One gripper finger of a small robot needs a gear segment under it, through which a servo closes the hand. Zero is the finger's pivot, at its underside. Seen from above, the fingertip is at x = −46, y = −9 mm.

The pivot is a 3.94 mm sleeve, and its screw head begins 4.9 mm below the finger. The finger is 4.5 mm thick and has a 1.8 mm pilot hole at x = −12, y = −5.6 for a 2.2 mm tapping screw, 6.5 mm long.

The pinion has module 1, 16 teeth and 20 degree pressure angle. Its axis is 26 mm from the pivot, and its teeth lie 0.6 to 5.8 mm below the finger. Seen from the finger, it moves from 129 degrees (open) to 176 degrees (shut). It pushes with up to 22.5 N and stalls at every grip. Blocks are held close by, so nothing should hang below the screw head. We make 20 a year.

A 26 mm centre distance with 16 teeth on the pinion gives this segment a pitch of 36 teeth. The pinion wanders over 47 degrees, so eight teeth are kept, from 122 to 192 degrees, and the rest of the wheel is left away.

The segment is 4.5 mm thick, with two raised pads of 0.3 mm, at pivot and screw. It bears on the finger only there, and the toothed part stays clear of it. In all it fills 4.8 of the 4.9 mm.

The servo's torque reaches 22.5 N × 18 mm = 0.405 N·m. The reamed pivot eye and one screw 13.2 mm away pass it to the finger, so the screw sees about 31 N. Its head sinks into a 2.7 mm recess and doesn't touch the work.

The part prints solid in PETG, with its axis upright so that the teeth lie within the layers. Its flat underside lies on the bed. The recess needs support there, as its floor overhangs by 1.15 mm round the screw's hole.

With sharp feet of the usual depth, the teeth would be too weak for repeated stalls. At the tip of one tooth, 22.5 N would bend its foot, 1.87 mm thick and 4.2 mm wide in mesh, over a lever of 2.25 mm: about 21 MPa. The notch can double that, close to the 45 MPa or so at which PETG breaks at once. So the feet are rounded to 0.4 mm, like the pinion's.

Feet of the usual depth are straight for only 0.16 mm, too short for these fillets. The gaps between the teeth are therefore cut 0.25 mm deeper, to 1.5 mm below the pitch circle, and the fillets stay 0.1 mm below the reach of the pinion's tips. Where a fillet begins, the tooth is 1.88 mm thick and the lever 2.1 mm: about 19 MPa, which the fillet raises by some 40%, to 27 MPa. That leaves a factor of 1.7 for the repeated stalls. The sum leaves out that the next tooth shares the push at the tip.

The part in CadQuery (millimetres):

```python
"""Finger sector. Lies under the finger, on the same sleeve; z = 0 is the sector's own underside, 4.8 below the finger's."""

from math import acos, atan2, cos, degrees, hypot, pi, radians, sin, sqrt, tan
import cadquery as cq

GAP = 0.3
M2_CLEAR = 2.3


def along(point, length, angle):
    return point[0] + length * cos(radians(angle)), point[1] + length * sin(radians(angle))


BAR_T = 4.5
PIVOT_BORE = 4
GRIP_X = -12.2
GRIP_MODULE, GRIP_PINION_TEETH, GRIP_SECTOR_TEETH, GRIP_BACKLASH = 1, 16, 36, 0.2
ROOT_MODULE = 1.5
ROOT_TEETH = 8
TOOTH_FILLET = 0.4  # in modules, at the feet of the teeth, which bear the stalled servo at each grip
GRIP_SECTOR_DEDENDUM = 1.5  # in modules; deeper than the usual 1.25, to make room for the fillets below the involutes
FINGER_SECTOR_SINK = 2.7
FINGER_Y, GRIP_CENTRES = ROOT_MODULE * ROOT_TEETH / 2, GRIP_MODULE * (GRIP_PINION_TEETH + GRIP_SECTOR_TEETH) / 2
FINGER_X = GRIP_X + sqrt(GRIP_CENTRES**2 - FINGER_Y**2)
GRIP_MESH = degrees(atan2(FINGER_Y, GRIP_X - FINGER_X))
FINGER_SCREW = (-12, 5.6)


def teeth(module, count, first, kept, backlash, thickness, addendum=1, dedendum=1.25, pressure=20):
    """Root disc with kept involute teeth of a pitch of count, the first at that angle."""
    pitch = module * count / 2
    base, root, tip = pitch * cos(radians(pressure)), pitch - module * dedendum, pitch + module * addendum

    def involute(r):
        return tan(acos(base / r)) - acos(base / r)

    def half(r):
        return degrees((module * pi / 2 - backlash / 2) / (2 * pitch) + involute(pitch) - involute(r))

    start = max(base, root + 0.1)
    radii = [start + (tip - start) * k / 4 for k in range(5)]
    right, left = [[along((0, 0), r, s * half(r)) for r in radii] for s in (-1, 1)]
    tooth = (
        cq.Workplane("XY")
        .moveTo(*along((0, 0), root - 0.5, -half(start)))
        .lineTo(*right[0])
        .spline(right[1:], includeCurrent=True)
        .lineTo(*left[-1])
        .spline(left[-2::-1], includeCurrent=True)
        .lineTo(*along((0, 0), root - 0.5, half(start)))
        .close()
        .extrude(thickness)
    )
    wheel = cq.Workplane("XY").circle(root).extrude(thickness)
    for k in range(kept):
        wheel = wheel.union(tooth.rotate((0, 0, 0), (0, 0, 1), first + 360 * k / count))
    # the feet of the teeth, all on the -x side, away from the disc's seam
    return (
        wheel.edges("|Z")
        .filter(lambda e: e.Center().x < 0 and abs(hypot(e.Center().x, e.Center().y) - root) < 0.01)
        .fillet(TOOTH_FILLET * module)
    )


def fan(radius, start, end, thickness):
    """A slice of a disc between two angles."""
    rim = [along((0, 0), radius, a) for a in (start, (start + end) / 2, end)]
    return cq.Workplane("XY").lineTo(*rim[0]).threePointArc(rim[1], rim[2]).close().extrude(thickness)


screw = (FINGER_SCREW[0], -FINGER_SCREW[1])

# teeth
sector = teeth(
    GRIP_MODULE, GRIP_SECTOR_TEETH, GRIP_MESH - 45, 8, GRIP_BACKLASH, BAR_T, dedendum=GRIP_SECTOR_DEDENDUM
).intersect(fan(25, GRIP_MESH - 48.5, GRIP_MESH + 52, BAR_T))

# hub and the two raised pads
sector = sector.union(cq.Workplane("XY").circle(4.7).extrude(BAR_T))
sector = sector.union(cq.Workplane("XY").pushPoints([(0, 0), screw]).circle(3).extrude(BAR_T + GAP))

# pivot bore, with a lead at the top
sector = sector.faces(">Z").workplane(origin=(0, 0, 0)).hole(PIVOT_BORE)
sector = sector.faces(">Z").edges(cq.selectors.RadiusNthSelector(0)).chamfer(0.3)

# screw hole, its head sunk into the underside
sector = sector.faces("<Z").workplane(origin=(*screw, 0)).cboreHole(M2_CLEAR, 4.6, FINGER_SECTOR_SINK)

result = sector
```
